Operators watch the machine work through two equal openings, one in a hood lifted by hand and one in the rear wall. Design one pane for both.

Each opening is 1,126 x 300 mm with 12 mm corners, in 1.5 mm painted steel. The pane lies against the inside of the sheet, bedded on silicone. From the opening's centre, the hood's holders reach over the pane between 565 and 577 mm at each short end. In the rear wall, holders run along the long edges between 152 and 164 mm. They are made to suit the pane's thickness, up to 6 mm. The pane's edges must end under these holders, with room to grow.

The hall is between 10 and 40 °C, and panes are fitted at about 20 °C. A hand may push with 50 N at the centre. At 150 machines a year we need 300.

One pane fits both places if it laps the opening by 12 mm all round: 1,150 x 324 mm. Its edges then lie 575 and 162 mm from the centre, 10 mm under the holders and 2 mm short of where they end. From 20 to 40 °C acrylic grows 0.00007 x 1,150 x 20 = 1.6 mm, or 0.8 mm at each end, so the 2 mm is enough.

I choose acrylic because the hood is lifted by hand. At 5 mm thick the pane weighs 2.2 kg, where glass would weigh 4.7 kg. With its edges held, a 50 N push bends it about 2 mm; a 3 mm sheet would give nearly 10 mm.

It is cut by laser from flat sheet, with 15 mm corners. It has no holes from which cracks could start.

The model, in CadQuery:

```python
"""Window."""

import cadquery as cq

WINDOW_X, WINDOW_Z, PANE_LAP, PANE_T = (262, 1388), (1160, 1460), 12, 5


def size_of(span):
    return span[1] - span[0]


result = (
    cq.Workplane("XY")
    .box(
        size_of(WINDOW_X) + 2 * PANE_LAP,
        PANE_T,
        size_of(WINDOW_Z) + 2 * PANE_LAP,
        centered=(True, False, True),
    )
    .edges("|Y")
    .fillet(15)
)
```
